Design the left wall of a sandblast cabinet, 3,000 a year; it keeps grit in and helps to carry two legs, about 300 N each. Measured from the floor line and the middle of the depth, the wall is 560 mm deep and rises from 370 at the front to 585 at the rear. The front, rear and roof panels each put a 25 mm flange behind it, with foam tape squeezed to 1 mm between, sealer in the corners and M5 screws 14 mm from the front edge at heights 115, 220 and 325, 14 mm from the rear edge at 115, 255, 395 and 535, and 15 mm below the roof line at ±70 and ±210. Legs take M6 at ±242.5, heights 25 and 65. The floor takes M6 from below, 14 mm inside the outer face, at 0 and ±190. Toward the rear sit a 58 mm vacuum port (60, height 350; four M4 on an 84 circle), a switch box (180, 455; M4 at ±54, M12 gland between) and a cord clip (M4 at 228, 365).

Three of the four edges already have a neighbour's flange behind them, so this panel needs only one bend: a 25 mm flange along the floor. It is 509 mm long, which leaves 0.5 mm at each end to the floor flanges of the front and rear panels.

I use 1.2 mm steel, laser cut, folded and powder coated. With this many holes of different sizes, the laser cuts them all in the same pass as the outline, and no press tool is needed.

The flat edges stop 2.4 mm short of the cabinet's corner lines, where the neighbours' bends begin, so the sheet presses its foam tape onto flat flange and not onto a radius. M5 screws get 6 mm holes and M6 screws 7.5, to take up the scatter of the folded flanges. The M4 holes are 4.5, since they only meet moulded parts and a clip. The gland's hole is 12.2 and sits under the switch box, so the lamp's lead leaves the chamber straight into it.

The model, in FreeCAD:

```python
"""Left panel, seen from outside: x runs from the middle of the depth toward the front, y up from the ground, which is 820 below the floor line; z = 0 is the outer face."""

import FreeCAD as App
import Part
from FreeCAD import Vector
from math import cos, radians, sin, tan

SHEET, HEAVY = 1.2, 1.5
BEND = 2 * SHEET  # what a square bend takes off a panel's edge
FLANGE = 25
CLEAR = {4: 4.5, 5: 6, 6: 7.5}  # clearance holes; M5 and M6 take up the scatter of the bends
HALF_D = 280
FLOOR_Z = 820
FRONT_Z = 1190
SLOPE = 21
BUTT = HALF_D - FLANGE - 0.5  # what lies between the front and rear flanges ends here
LEG_BOLT = 39
LEG_ROWS = (845, 885)
RIM_BOLT = 14
DUST_AT = (-60, 1170)
DUST_BORE = 58
DUST_PCD = 84
BOX_AT = (-180, 1275)
BOX_EARS = 54
CORD_CLIP = App.Placement(Vector(-220, 1180, 0), App.Rotation(Vector(0, 0, 1), 150))  # it turns the supply's lead to the rear, away from the vacuum hose
CORD_BOLT = 9.5


def roof_z(y):
    return FRONT_Z + (y + HALF_D) * tan(radians(SLOPE))


def plate(outline, t=SHEET):
    """A flat of sheet."""
    points = [Vector(x, y, 0) for x, y in outline]
    return Part.Face(Part.makePolygon(points + points[:1])).extrude(Vector(0, 0, -t))


def flange(half, y, width, t=SHEET):
    """A square bend down from the edge at y and the wall beyond it, `width` over all."""
    def at(out, z):
        return Vector(-half, y - out, z)

    def arc(r):
        return at(r * sin(radians(45)), r * cos(radians(45)) - 2 * t)

    section = Part.Wire([
        Part.Arc(at(0, 0), arc(2 * t), at(2 * t, -2 * t)).toShape(),
        Part.LineSegment(at(2 * t, -2 * t), at(2 * t, -width)).toShape(),
        Part.LineSegment(at(2 * t, -width), at(t, -width)).toShape(),
        Part.LineSegment(at(t, -width), at(t, -2 * t)).toShape(),
        Part.Arc(at(t, -2 * t), arc(t), at(0, -t)).toShape(),
        Part.LineSegment(at(0, -t), at(0, 0)).toShape(),
    ])
    return Part.Face(section).extrude(Vector(2 * half, 0, 0))


def holes(places, d, axis=Vector(0, 0, 1), reach=8):
    """Cylinders to cut at places of the panel."""
    return [Part.makeCylinder(d / 2, 2 * reach, Vector(*p) - axis * reach, axis) for p in places]


left = [(HALF_D - 14, z) for z in (935, 1040, 1145)]
left += [(14 - HALF_D, z) for z in (935, 1075, 1215, 1355)]
left += [(-y, roof_z(y) - 15) for y in range(-210, 211, 140)]
legs = [(s * (HALF_D + HEAVY - LEG_BOLT), z) for s in (-1, 1) for z in LEG_ROWS]
rim = [(x, FLOOR_Z, -RIM_BOLT) for x in (-190, 0, 190)]
dust = [(DUST_AT[0] + x * DUST_PCD / 2, DUST_AT[1] + y * DUST_PCD / 2) for x, y in ((1, 0), (0, 1), (-1, 0), (0, -1))]
box = [(BOX_AT[0] + s * BOX_EARS, BOX_AT[1]) for s in (-1, 1)]
cord = [CORD_CLIP.multVec(Vector(CORD_BOLT, 0, 0))]

edge, low = HALF_D - BEND, FLOOR_Z + BEND
panel = plate([(-edge, low), (edge, low), (edge, roof_z(-edge) - BEND), (-edge, roof_z(edge) - BEND)])
panel = panel.fuse(flange(BUTT, low, FLANGE)).removeSplitter()

cutters = holes(left, CLEAR[5])
cutters += holes(legs, CLEAR[6])
cutters += holes(rim, CLEAR[6], Vector(0, 1, 0))
cutters += holes(dust + box + cord, CLEAR[4])
cutters += holes([DUST_AT], DUST_BORE)
cutters += holes([BOX_AT], 12.2)  # M12 cable gland

result = panel.cut(cutters)
Part.show(result)
```
